A small two-wheel robot follows tape on the floor with two infrared sensors. This part holds them ahead of the robot's sheet-metal frame.

Datum: centre of the frame's flat top; x along the axle, y to the rear.
- The frame's front edge is at y = −31. It has two 3.4 mm holes at (±9, −27.5).
- Sensors: M18 × 1 barrels, upright, at (±20, −52). Each has a 24.5 mm ring nut above and below.
- Foam pads under a battery start at y = −22. Spacers, 5.5 mm across flats, stand at (±37, −27.5).
- Each sensor with its nuts weighs 19 g. In a forward fall the sensors strike the floor: allow 35 N upward in all, at y = −60.
- Dry rooms; handled by students, so no sharp edges.
- 3,000 a year.

The sensors stand well ahead of the frame, and everything lies on one level, so a flat plate does the job. I cut it by laser from 1.5 mm stainless steel and tumble it to take off the edges. It needs no tool, bend or paint.

Two lobes, 25 mm wide, follow the ring nuts with 0.25 mm to spare. The 18.3 mm holes pass the M18 barrels and let the nuts set their height. Between the lobes a 15 mm slot runs back to y = −34, which leaves a full-width strip at the frame.

The plate laps 8 mm over the frame and ends at y = −23, 1 mm short of the battery's pads. Two 3.4 mm holes take M3 screws.

With 35 N at y = −60, bending beside the sensor holes stays under 70 MPa, even without the ring nuts' help. The steel yields at about 205.

The part in CadQuery (millimetres):

```python
"""Sensor bracket."""

import cadquery as cq

M3_CLEAR = 3.4
SHEET_T = 1.5
POST_Y = 27.5
BRACKET_SCREWS = [(x, -POST_Y) for x in (9, -9)]
BRACKET_BACK, BRACKET_NOTCH, LOBE_R = -23, -34, 12.5
IR_X = 20
IR_Y = -52
IR_HOLE_D = 18.3

outer, inner, front, r = IR_X + LOBE_R, IR_X - LOBE_R, IR_Y - LOBE_R, LOBE_R - 0.1
half = [(inner, BRACKET_NOTCH), (inner, front), (outer, front), (outer, BRACKET_BACK)]

result = (
    cq.Workplane("XY")
    .polyline([*half, *[(-u, v) for u, v in reversed(half)]])
    .close()
    .extrude(SHEET_T)
    .edges("|Z").edges(">>Y[-2]").fillet(2)
    .edges("|Z").edges("<Y").fillet(r)
    .edges("|Z").edges(">Y").fillet(1)
    .faces(">Z").workplane(origin=(0, 0, 0))
    .pushPoints([(s * IR_X, IR_Y) for s in (1, -1)])
    .hole(IR_HOLE_D)
    .faces(">Z").workplane(origin=(0, 0, 0))
    .pushPoints(BRACKET_SCREWS)
    .hole(M3_CLEAR)
)
```
